In a swivel caster, this cup is the fixed race above the turning fork and also the fork's dust cover. Measure from the plane where its floor rests on a second cup. Twenty 4 mm balls run under it on a 26 mm circle, their centres 0.3 mm above that plane. Above it lies a plate whose sunken centre, with a 45° flank, stands 2.3 mm below the rest; both levels should bear on the cup. The fork's crown is 37.5 mm across, its wall turns vertical 5.4 mm below the plane, and a shelf follows at 8.5 mm, joined to the wall by a 3.5 mm radius. Screw heads come within 20.7 mm of the axis. The balls carry at least 920 N together, with about 3,000 MPa under the worst one. A 10 mm pin clamps it. Mop water splashes it; 300,000 a year.

At 3,000 MPa the track must be hard, yet the cup is a shallow pressing. I use 1.2 mm case-hardening steel 16MnCr5: blanked, drawn, restruck to coin the track, pierced, then hardened, plated and baked.

The track is the inside of a raised bead, with a radius of 2.1 mm for the 2 mm ball radius. The bead's crest stands 2.3 mm above the floor, the same step as in the plate, so floor and bead both touch and the load goes straight up into the plate.

Outside the bead the sheet drops to a ledge over the crown and turns down into a skirt. The skirt is 41 mm across outside, which keeps it clear of the screw heads, and leaves 0.55 mm round the crown's wall, or about 0.4 where the wall runs out into the shelf. It ends 6 mm below the datum, past the point where that wall turns vertical and 2.5 mm above the shelf. The pin's hole is 10.15 mm.

The part in FreeCAD (millimetres):

```python
"""Upper cup."""

from math import cos, radians, sin
import FreeCAD as App
import Part
from FreeCAD import Vector

PLATE_T = 1.5
DISH_DEPTH, DISH_SLOPE, DISH_R = 2.3, 45, 1.5  # the kingpin's head stays below the mounting face
KINGPIN_D = 10
RIVET_PLAY = 0.15
CUP_D, CUP_R, SKIRT, BEAD_WALL, CROWN_D = 41, 2.8, 6, 70, 37.5
FORK_T = 1.8
CUP_T = 1.2
TRACK_R = 2.1
TRACK_LIP = 18
TRACK_SPAN = 2 * TRACK_R + FORK_T
LOWER_R = CROWN_D / 2 - FORK_T - TRACK_R
UPPER_R = LOWER_R - TRACK_SPAN * sin(radians(TRACK_LIP))


def polar(length, angle):
    return Vector(length * cos(radians(angle)), 0, length * sin(radians(angle)))


def track_corner(centre, radius, start, end):
    """Where the tangents meet that an arc has at two angles."""
    return centre + polar(radius / cos(radians(end - start) / 2), (start + end) / 2)


def along(point, slope, height):
    """Where a slope through a point reaches a height."""
    return point + polar((height - point.z) / sin(radians(slope)), slope)


def bend(corner, radius, slope_in, slope_out, thickness):
    """Start, middle and end of a rounded corner, on the face that lies a thickness to the left of the path."""
    middle = (slope_in + slope_out) / 2
    r = radius if slope_out > slope_in else -radius  # positive where the path turns left
    centre = corner + polar(r / cos(radians(slope_out - slope_in) / 2), middle + 90)
    return [centre + polar(thickness - r, slope + 90) for slope in (slope_in, middle, slope_out)]


def upper_cup_form(skirt):
    """A bead that is the upper balls' track and bears under the plate, then a ledge and a skirt that cover the fork's crown."""
    bead = track_corner(Vector(UPPER_R, 0, DISH_DEPTH - TRACK_R), TRACK_R, 90 - BEAD_WALL, 90 + DISH_SLOPE)
    wall = CUP_D / 2 - CUP_T
    corners = [
        (along(bead, DISH_SLOPE, 0), DISH_R + PLATE_T + CUP_T, 0, DISH_SLOPE),
        (bead, TRACK_R, DISH_SLOPE, -BEAD_WALL),
        (along(bead, -BEAD_WALL, -CUP_T), 2 * CUP_T, -BEAD_WALL, 0),
        (Vector(wall, 0, -CUP_T), CUP_R - CUP_T, 0, -90),
    ]

    edges = []
    point = Vector(0, 0, 0)
    for corner in corners:
        start, middle, end = bend(*corner, 0)
        edges += [Part.LineSegment(point, start).toShape(), Part.Arc(start, middle, end).toShape()]
        point = end
    inner, outer = Vector(wall, 0, -skirt), Vector(wall + CUP_T, 0, -skirt)
    edges += [Part.LineSegment(point, inner).toShape(), Part.LineSegment(inner, outer).toShape()]
    point = outer
    for corner in reversed(corners):
        start, middle, end = bend(*corner, CUP_T)
        edges += [Part.LineSegment(point, end).toShape(), Part.Arc(end, middle, start).toShape()]
        point = start
    top = Vector(0, 0, CUP_T)
    edges += [Part.LineSegment(point, top).toShape(), Part.LineSegment(top, Vector(0, 0, 0)).toShape()]
    return Part.Face(Part.Wire(edges)).revolve(Vector(0, 0, 0), Vector(0, 0, 1), 360)


kingpin_hole = Part.makeCylinder((KINGPIN_D + RIVET_PLAY) / 2, 4 * SKIRT, Vector(0, 0, -2 * SKIRT))
cup = upper_cup_form(SKIRT).cut(kingpin_hole)

result = cup
Part.show(result)
```
